Inside each end of a piano bench's base, 40,000 a year, one piece ties three 56 mm high wooden aprons and two legs together and carries the seat lift. From the middle of the short apron's inner face, the long aprons' faces lie 141.5 mm to each side, each with an upright groove, 5 mm wide and 9 mm deep, whose bearing wall is 69 mm in and rounded to 4 mm at its mouth; M8 studs cross both corners at 45 degrees on mid-height, pulling 3 kN each, from legs that reach 21 mm in from the corner. The short apron has M6 threads 13 mm to each side and 2 mm down, and pilot holes for 4 mm wood screws 74 and 96 mm to each side and 16 mm down; each long apron has two such pilot holes, 53 mm in and 14 mm above and below mid-height; 8 mm scissor pivots, with heads 12 mm wide and 2.5 mm high on the wood side, sit at mid-height, 90 mm to one side, and slide from 40 to 91 mm on the other, and a 3 mm steel lug at the middle brings 1,600 N down, 22 mm from the wood.

One strip of 2.5 mm S355 does all these jobs. It is blanked, formed and only then pierced, so that bending can't shift the holes, and it is zinc plated after the lug is welded on.

It is 50 mm high, inside the aprons' 56. Its ends cross the corners at 45 degrees, 33 mm along each side, which puts the face 2 mm clear of the leg and square to the stud in its 9 mm hole. They run on for 36 mm along the long aprons and end in 8 mm lips. A lip bears on the groove's wall and takes the stud's 2.1 kN along the apron, which would otherwise shear the wood screws.

The pivot hole and the 8.1 mm wide slot stand on 4 mm embosses, which make room for the pivot heads in front of the wood. Two 6.6 mm holes beside the lug take the M6 screws against its prying.

CAD program (CadQuery, mm):

```python
"""Lower bracket. The origin is the middle of the short apron's inner face; x points up, y along that face and z into the bench."""

from math import radians, sqrt, tan
import cadquery as cq

SIDES = (1, -1)
SEAT_W = 335
STROKE = 90
FRAME_Z = 396
RAIL_T = 26
INNER_Y = SEAT_W / 2 - RAIL_T
APRON_H = 56
BASE_Z = FRAME_Z - APRON_H / 2  # middle of aprons, lower brackets and studs
STUD_HOLE = 9
SCREW_HOLE = 4.5
PLAY = 0.1
SHEET_T, BEND_R = 2.5, 4
BRACKET_H, CORNER, WING = 50, 33, 36  # the ends cross the corners and run on along the long aprons
LIP = 8
ROOT_SCREWS = [(-2, s * 13) for s in SIDES]
ROOT_HOLE = 6.6
BRACKET_SCREWS = [(-16, s * y) for y in (74, 96) for s in SIDES]
WING_SCREWS, WING_HOLE = (-14, 14), CORNER + 20
STUD_SEATS = [
    cq.Plane(origin=(0, s * (INNER_Y - CORNER / 2), CORNER / 2), xDir=(1, 0, 0), normal=(0, -s, 1))
    for s in SIDES
]
PLATE_Z = FRAME_Z + 15
BOSS_D, BOSS_H, SHEET_CORNER = 14, 4, 3  # embosses make room for the rivets' heads
BAR_L, PIVOT_Y = 186, -90
PIVOT_D = 8
BAR_RISE = PLATE_Z - BASE_Z
SLIDE_LOW, SLIDE_HIGH = (PIVOT_Y + sqrt(BAR_L**2 - (BAR_RISE + lift) ** 2) for lift in (0, STROKE))
SLOT_FROM, SLOT_TO = SLIDE_HIGH - 2, SLIDE_LOW + 1  # the rivets reach neither end
SLOT_Y, SLOT_L = (SLOT_FROM + SLOT_TO) / 2, SLOT_TO - SLOT_FROM
SKEW = SHEET_T * tan(radians(22.5))
WING_TOP = CORNER + WING

# one half of the bent sheet's section in y and z: the outer side, then the inner side back
OUTER = [(INNER_Y - CORNER, 0), (INNER_Y, CORNER), (INNER_Y, WING_TOP), (INNER_Y + LIP, WING_TOP)]
INNER = [
    (INNER_Y + LIP, WING_TOP + SHEET_T),
    (INNER_Y - SHEET_T, WING_TOP + SHEET_T),
    (INNER_Y - SHEET_T, CORNER + SKEW),
    (INNER_Y - CORNER - SKEW, SHEET_T),
]
TIGHT_BENDS = [OUTER[2], INNER[2], INNER[3]]
WIDE_BENDS = [OUTER[0], OUTER[1], INNER[1]]


def mirrored(points):
    return [(-y, z) for y, z in points[::-1]]


def bent_sheet():
    """A strip, wide along x, with its bends rounded."""
    strip = (
        cq.Workplane("YZ")
        .polyline(mirrored(OUTER) + OUTER + INNER + mirrored(INNER))
        .close()
        .extrude(BRACKET_H / 2, both=True)
    )
    for radius, bends in ((BEND_R, TIGHT_BENDS), (BEND_R + SHEET_T, WIDE_BENDS)):
        edges = [
            strip.edges("|X").edges(cq.selectors.NearestToPointSelector((0, s * y, z))).val()
            for y, z in bends
            for s in SIDES
        ]
        strip = strip.newObject(edges).fillet(radius)
    return strip


def boss(length):
    width = BOSS_D + 2 * BOSS_H
    if length:
        base = cq.Workplane("XY").slot2D(length + width, width, 90)
    else:
        base = cq.Workplane("XY").circle(width / 2)
    return base.extrude(BOSS_H, taper=45)


def emboss_guide(sheet):
    """The raised seat of the fixed pivot and the raised slot."""
    seats = ((PIVOT_Y, 0), (SLOT_Y, SLOT_L))
    for y, length in seats:
        sheet = sheet.union(boss(length).translate((0, y, SHEET_T)))
    for y, length in seats:
        sheet = sheet.cut(boss(length).translate((0, y, 0)))
    return sheet


def pierce_guide(sheet):
    width = PIVOT_D + PLAY
    pivot = cq.Workplane("XY").center(0, PIVOT_Y).circle(width / 2).extrude(SHEET_T + BOSS_H)
    slot = cq.Workplane("XY").center(0, SLOT_Y).slot2D(SLOT_L + width, width, 90).extrude(SHEET_T + BOSS_H)
    return sheet.cut(pivot).cut(slot)


bracket = bent_sheet().faces("<Y or >Y").edges("|Z").fillet(SHEET_CORNER)
bracket = pierce_guide(emboss_guide(bracket))

screw_holes = cq.Workplane("XY").pushPoints(BRACKET_SCREWS).circle(SCREW_HOLE / 2).extrude(SHEET_T + 1)
wing_holes = (
    cq.Workplane("XZ")
    .pushPoints([(x, WING_HOLE) for x in WING_SCREWS])
    .circle(SCREW_HOLE / 2)
    .extrude(INNER_Y + 1, both=True)
)
root_holes = cq.Workplane("XY").pushPoints(ROOT_SCREWS).circle(ROOT_HOLE / 2).extrude(SHEET_T + 1)
bracket = bracket.cut(screw_holes).cut(wing_holes).cut(root_holes)
for seat in STUD_SEATS:
    bracket = bracket.cut(cq.Workplane(seat).circle(STUD_HOLE / 2).extrude(SHEET_T + 1, both=True))

result = bracket
```
